A vision computer and a motion board need a sealed home in a robot's damp equipment bay, where air may reach 50 °C. The computer gives off 12 W through its base (102 x 66 mm, four 3 mm fixings on 92 x 50 mm) and is 46 mm high. The board is 90 x 116 mm and has six fixings, on 80 mm by 2 x 53 mm.

Origin: centre of the box's floor, x forward. Below lies a 3 mm aluminium plate, open to the air underneath, with four 4.5 mm holes at x = ±48, y = ±60. It is the only cool surface. Gear cases begin at y = ±127. The box is fitted from below, together with that plate, and is reached later through an opening above it, 205 mm long and 368 wide.

Eight cables plug in from the front, on M12 panel sockets with nuts 18 mm across flats. The computer's two right-angle USB plugs need 28 mm ahead of its 76 mm long case. A separate cover with a foam seal closes the top; its two lips hang down outside the front and rear walls, to a height of 71.5 mm. 50 a year.

Heat decides the layout: the computer and the box's floor both have to lie flat on something cool. The box is therefore a plain pan of 1.5 mm 5052 aluminium, laser cut and folded, 130 x 210 x 80 mm, with a flat floor. Thermal pads go above and below it. Clinch studs with flush heads hold computer and box, and the board stands on six clinch standoffs, which have to be the blind kind, so both faces stay flat and no hole stays open.

Computer and board lie side by side along y. The computer sits 9 mm behind the middle, which makes room for its USB plugs.

The eight 12.2 mm socket holes are in the front wall. Six of them alternate between heights of 34 and 56 mm, as at their 19 mm pitch in a single row the nuts, nearly 21 mm over the corners, couldn't be turned.

Flanges of 18 mm at the two ends carry the cover's four M4 clinch nuts. The box is then 246 mm long overall and passes between the gear cases with 4 mm on each side. The corner gaps are sealed, and the box is anodised.

CAD program (CadQuery, mm):

```python
"""Control box."""

import cadquery as cq

CLINCH = {4: (5.4, 7.9, 2), 5: (6.4, 8.7, 2), 6: (8.7, 11, 4)}  # shank, body and height of the clinch nuts
GLAND_HOLE = 12.2  # for M12 glands and sockets
BOX = (130, 210, 80)
BOX_T = 1.5
BOX_FLANGE = 18
MOUNT_PITCH = (96, 120)
COMPUTER_STUD, BOX_STUD = (3, 10), (4, 12)  # thread and length of the clinch studs that clamp them, whose heads lie flush and keep the floor shut
COVER_HOLES = (90, BOX[1] + 22)
BOX_PORTS = [(-84, 42), (-52, 42), (-10, 34), (9, 56), (28, 34), (47, 56), (66, 34), (85, 56)]
BOARD_Y = 38
BOARD_HOLES = (80, 106)
COMPUTER_AT = (-9, -66)
COMPUTER_HOLES = (92, 50)
STANDOFF = (4.2, 10)
SIDES = (1, -1)  # front, rear


def corners(w, h, at=(0, 0)):
    return [(at[0] + i * w / 2, at[1] + j * h / 2) for i in (-1, 1) for j in (-1, 1)]


BOARD_SCREWS = [(s * BOARD_HOLES[0] / 2, k * BOARD_HOLES[1] / 2) for s in SIDES for k in (-1, 0, 1)]
BOX_STANDOFFS = [(x, BOARD_Y + y) for x, y in BOARD_SCREWS]
COMPUTER_FEET = corners(*COMPUTER_HOLES, COMPUTER_AT)

(w, length, h), t = BOX, BOX_T

# floor and side walls
half = [(w / 2, 0), (w / 2, h), (w / 2 - t, h), (w / 2 - t, t)]
box = (
    cq.Workplane("XZ")
    .polyline([*half, *[(-x, z) for x, z in half[::-1]]])
    .close()
    .extrude(length / 2 - 2 * t, both=True)
    .edges("|Y and (not (<Z or >Z))")
    .fillet(t)
    .edges("|Y and <Z")
    .fillet(2 * t)
)

# floor, end walls and flanges
half = [
    (length / 2, 0),
    (length / 2, h - t),
    (length / 2 + BOX_FLANGE, h - t),
    (length / 2 + BOX_FLANGE, h),
    (length / 2 - t, h),
    (length / 2 - t, t),
]
ends = (
    cq.Workplane("YZ")
    .polyline([*half, *[(-y, z) for y, z in half[::-1]]])
    .close()
    .extrude(w / 2 - 2 * t, both=True)
    .edges("|X and (not (<Z or >Z or <Y or >Y))")
    .fillet(t)
    .edges("|X and (<Z or >Z) and (not (<Y or >Y))")
    .fillet(2 * t)
)

# the corner gaps are filled with sealant, which is not drawn
walls = (
    cq.Workplane("XY", origin=(0, 0, 2 * t))
    .pushPoints([(s * (w / 2 - t / 2), 0) for s in SIDES])
    .box(t, length - 2 * t - 0.4, h - 2 * t, centered=(True, True, False))
)
box = box.union(ends).union(walls)

# holes in the floor
for d, places in ((BOX_STUD[0], corners(*MOUNT_PITCH)), (COMPUTER_STUD[0], COMPUTER_FEET), (STANDOFF[0], BOX_STANDOFFS)):
    box = box.cut(cq.Workplane("XY").pushPoints(places).circle(d / 2).extrude(2 * t))

# holes for the cover's clinch nuts and for the glands
box = box.cut(
    cq.Workplane("XY", origin=(0, 0, h)).pushPoints(corners(*COVER_HOLES)).circle(CLINCH[4][0] / 2).extrude(-2 * t)
)
box = box.cut(
    cq.Workplane("YZ", origin=(w / 2, 0, 0)).pushPoints(BOX_PORTS).circle(GLAND_HOLE / 2).extrude(-2 * t)
)

result = box
```
